This cap closes the back of a stepper motor, centres its rear bearing and carries a brake. Distances run rearward from the stator's end, in mm.

- Stator: 60 square, flats 38 wide, corners scooped; ground bore 34.16. The rotor's air gap is only 0.08, and the rotor ends 1.45 inside the stator.
- Bearing: 22 outside, 4.5 to 11.5, sliding; then a 1.2 wave washer (30 N) and a 0.2 shim. Shaft 8.
- Four M3 tie screws on radius 30, at 59° counter-clockwise from the cable side's axis, seen from behind; heads seat at 12.
- Coil ends and wires: a ring 37 to 53.4 across as far as 4.2, then 37 to 52.4, up to 11.1.
- Cable grommet on one flat: neck 7.4 by 10.5 through a 2 mm wall, inner flange 10 by 11.5.
- Brake at 16.5: body 47.94, four M2.5 on radius 20.75 at 45°, torque 1.35 N m; cover bore 51.6.

Indoors, 3,000 a year.

The winding room, bearing pocket, cable notch and scooped outline are costly to mill and come free in a die, so I cast the cap in A380. The outside leans 1°, the main cores 3°, and the end faces that matter carry 0.5 mm for turning.

Centring decides the rest. A turned spigot of 34.14 enters the stator's bore with 0.02 of play, and the 22 mm bearing bore is turned true to it. The spigot's play then shifts the bearing by 0.01 at most, against an air gap of 0.08. Its pocket ends at 12.9, just the depth for bearing, washer and shim.

The winding room reaches 12 and leaves a floor of 4.5, enough thread for the brake's M2.5 screws. On the rear face a ring 1.2 high does two jobs: its inside, 48 across, centres the brake, and its outside, 51.4, centres the cover. The tie screws' heads are sunk 4.5.

CAD program (CadQuery, mm):

```python
"""Rear cap."""

import math
import cadquery as cq

EDGE = 0.3  # edge break and lead-in
FINE_EDGE = 0.2
SLIP = 0.02  # play of a pilot, taken off the shaft
CLEARANCE_HOLE = {2.5: 2.9, 3: 3.4, 4: 4.5}
DIAGONAL = 45
FRAME, FLAT_W, SCOOP, LOBE_R, SCOOP_R = 60, 38, 20.3, 3, 4
FRONT_CAP_L, STACK_L, REAR_CAP_L, REAR_EDGE_R = 11, 32, 16.5, 1.2
STACK_END = FRONT_CAP_L + STACK_L
DRAFT, CORE_DRAFT = 1, 3  # die castings lean
STOCK, CAST_R = 0.5, 1  # machining stock and inside radius of the castings
TIE_M = 3
TIE_R = 30
TIE_ANGLE = 59
TIE_SINK_D = 6
TIE_SINK = 4.5
ROTOR_D = 34
AIR_GAP = 0.08
STATOR_BORE = ROTOR_D + 2 * AIR_GAP
MOTOR_BEARING = (8, 22, 7)  # 608
WAVE_H = 1.2
PRELOAD_SHIM_T = 0.2  # chosen to suit the stack's height
ROOM_D = 54
REAR_FLOOR = 4.5
BOSS_D = 34.9
BOSS_MOUTH_D = 27
SHAFT_HOLE_D = 16
SPIGOT_L = 1
BRAKE_SPIGOT_L = 1.2
REAR_SEAT_Z = 47.5
NOTCH_W = 7.4
NOTCH_DEPTH = 10.5
NOTCH_WALL = 2
GROMMET_W = 10
GROMMET_H = 11.5
COVER_BORE = 51.6
COVER_PLAY = 0.2  # in diameter, between the brake cover's bore and the ring that centres it
YOKE_D = 48
BRAKE_M = 2.5
BRAKE_R = 20.75


def tan(angle):
    return math.tan(math.radians(angle))


def turn(point, angle):
    c, s = math.cos(math.radians(angle)), math.sin(math.radians(angle))
    return (point[0] * c - point[1] * s, point[0] * s + point[1] * c)


def contour(steps, inside=False):
    """A turned contour as (radius, z) points, with its chamfers cut."""
    face = 1 if inside else -1
    corners = [(d / 2, z, rest[0] if rest else 0) for d, z, *rest in steps]
    with_faces = [(corners[0][0] + face, corners[0][1]), *corners, (corners[-1][0] + face, corners[-1][1])]
    points = []
    for before, (r, z, size), after in zip(with_faces, corners, with_faces[2:]):
        for other in (before, after) if size else ():
            length = math.hypot(other[0] - r, other[1] - z)
            points.append((r + (other[0] - r) * size / length, z + (other[1] - z) * size / length))
        if not size:
            points.append((r, z))
    return points


def half_section(outside, inside=None):
    """The half section of a turned piece, to be revolved about z."""
    outer = contour(outside)
    inner = contour(inside, True) if inside else [(0, outer[0][1]), (0, outer[-1][1])]
    return cq.Workplane("XZ").polyline([*outer, *inner[::-1]]).close()


def rounded_polygon(corners):
    """A sketch through (x, y, radius) corners."""
    wire = cq.Wire.makePolygon([cq.Vector(x, y, 0) for x, y, _ in corners], close=True)
    for radius in sorted({r for *_, r in corners if r}):
        wire = wire.fillet2D(radius, [v for v in wire.Vertices() if any(r == radius and math.hypot(v.X - x, v.Y - y) < 1e-6 for x, y, r in corners)])
    return cq.Sketch().face(wire)


MOTOR_CORNERS = [(*turn((x, y), quarter), r) for quarter in range(0, 360, 90)
                 for x, y, r in ((FRAME / 2, FLAT_W / 2, LOBE_R), (SCOOP, SCOOP, SCOOP_R), (FLAT_W / 2, FRAME / 2, LOBE_R))]
STATOR_SPIGOT_D = STATOR_BORE - SLIP


def winding_room(depth):
    """The ring-shaped room for the coil ends, from the rough joint face at z = -STOCK up to depth."""
    lean = (depth + STOCK) * tan(CORE_DRAFT)
    corners = [(BOSS_D / 2, -STOCK, 0), (ROOM_D / 2, -STOCK, 0), (ROOM_D / 2 - lean, depth, CAST_R), (BOSS_D / 2 + lean, depth, CAST_R)]
    return cq.Workplane("XZ").placeSketch(rounded_polygon(corners)).revolve()


def cap_core(mouth, seat, through):
    """The cored bearing pocket, from the rough end of the boss; mouth, seat and through are its three depths."""
    top, lean = -SPIGOT_L - STOCK, tan(CORE_DRAFT)
    pocket, shaft = MOTOR_BEARING[1] / 2 - STOCK / 2, SHAFT_HOLE_D / 2 - STOCK
    corners = [(0, top, 0), (BOSS_MOUTH_D / 2, top, 0), (BOSS_MOUTH_D / 2 - lean * (mouth - top), mouth - STOCK, CAST_R), (pocket, mouth - STOCK, 0),
               (pocket - lean * (seat - mouth), seat - STOCK, CAST_R), (shaft, seat - STOCK, 0), (shaft - lean * (through - seat), through, 0), (0, through, 0)]
    return cq.Workplane("XZ").placeSketch(rounded_polygon(corners)).revolve()


def cap_bore(mouth, seat, through):
    return [(MOTOR_BEARING[1], mouth - STOCK, EDGE + FINE_EDGE), (MOTOR_BEARING[1], seat), (SHAFT_HOLE_D, seat, FINE_EDGE), (SHAFT_HOLE_D, through)]


CAP_JOINT = [(STATOR_SPIGOT_D, -SPIGOT_L, FINE_EDGE), (STATOR_SPIGOT_D, 0), (2 * FRAME, 0)]  # the turned face and spigot toward the stator
REAR_POCKET = (REAR_SEAT_Z - STACK_END, REAR_SEAT_Z - STACK_END + MOTOR_BEARING[2] + WAVE_H + PRELOAD_SHIM_T, REAR_CAP_L + STOCK)
REAR_CAP_OUTSIDE = [*CAP_JOINT, (2 * FRAME, REAR_CAP_L), (COVER_BORE - COVER_PLAY, REAR_CAP_L), (COVER_BORE - COVER_PLAY, REAR_CAP_L + BRAKE_SPIGOT_L, EDGE)]
YOKE_SEAT = [(YOKE_D, REAR_CAP_L), (YOKE_D, REAR_CAP_L + BRAKE_SPIGOT_L, EDGE)]


def cap_boss():
    return half_section([(BOSS_D - 2 * SPIGOT_L * tan(CORE_DRAFT), -SPIGOT_L - STOCK), (BOSS_D, -STOCK)]).revolve()


def rear_cap_block():
    return (
        cq.Workplane("XY", origin=(0, 0, -STOCK))
        .placeSketch(rounded_polygon(MOTOR_CORNERS))
        .extrude(REAR_CAP_L + 2 * STOCK, taper=DRAFT)
        .faces(">Z")
        .edges()
        .fillet(REAR_EDGE_R)
    )


def grommet_seat():
    """The notch in the rear cap's wall, and the flat behind it."""
    rough_face = (0, 0, -STOCK)
    notch = (
        cq.Workplane("XY", origin=rough_face)
        .moveTo(-FRAME / 2, 0)
        .rect(4 * NOTCH_WALL, NOTCH_W)
        .extrude(NOTCH_DEPTH + STOCK, taper=CORE_DRAFT / 2)
    )
    flat = (
        cq.Workplane("XY", origin=rough_face)
        .moveTo(2.5 * NOTCH_WALL - FRAME / 2, 0)
        .rect(3 * NOTCH_WALL, GROMMET_W + 1)
        .extrude(GROMMET_H + FINE_EDGE + STOCK, taper=DRAFT)
    )
    return notch.union(flat)


def rear_cap_casting():
    face = REAR_CAP_L + STOCK
    tip, lean = face + BRAKE_SPIGOT_L, 2 * BRAKE_SPIGOT_L * tan(CORE_DRAFT)
    ring = half_section([(COVER_BORE + 2 * STOCK, face), (COVER_BORE + 2 * STOCK - lean, tip)], [(YOKE_D - 2 * STOCK - lean, face), (YOKE_D - 2 * STOCK, tip)]).revolve()
    return (
        rear_cap_block()
        .union(cap_boss())
        .union(ring)
        .cut(winding_room(REAR_CAP_L - REAR_FLOOR))
        .cut(cap_core(*REAR_POCKET))
        .cut(grommet_seat())
    )


cap = rear_cap_casting().intersect(half_section(REAR_CAP_OUTSIDE).revolve())
for bore in (cap_bore(*REAR_POCKET), YOKE_SEAT):
    cap = cap.cut(half_section([(2 * r, z) for r, z in contour(bore, True)]).revolve())

result = (
    cap.copyWorkplane(cq.Workplane("XY", origin=(0, 0, REAR_CAP_L)))
    .polarArray(TIE_R, TIE_ANGLE, 360, 4)
    .cboreHole(CLEARANCE_HOLE[TIE_M], TIE_SINK_D, TIE_SINK)
    .polarArray(BRAKE_R, DIAGONAL, 360, 4)
    .cskHole(BRAKE_M, BRAKE_M + 2 * FINE_EDGE, 90)
)
```
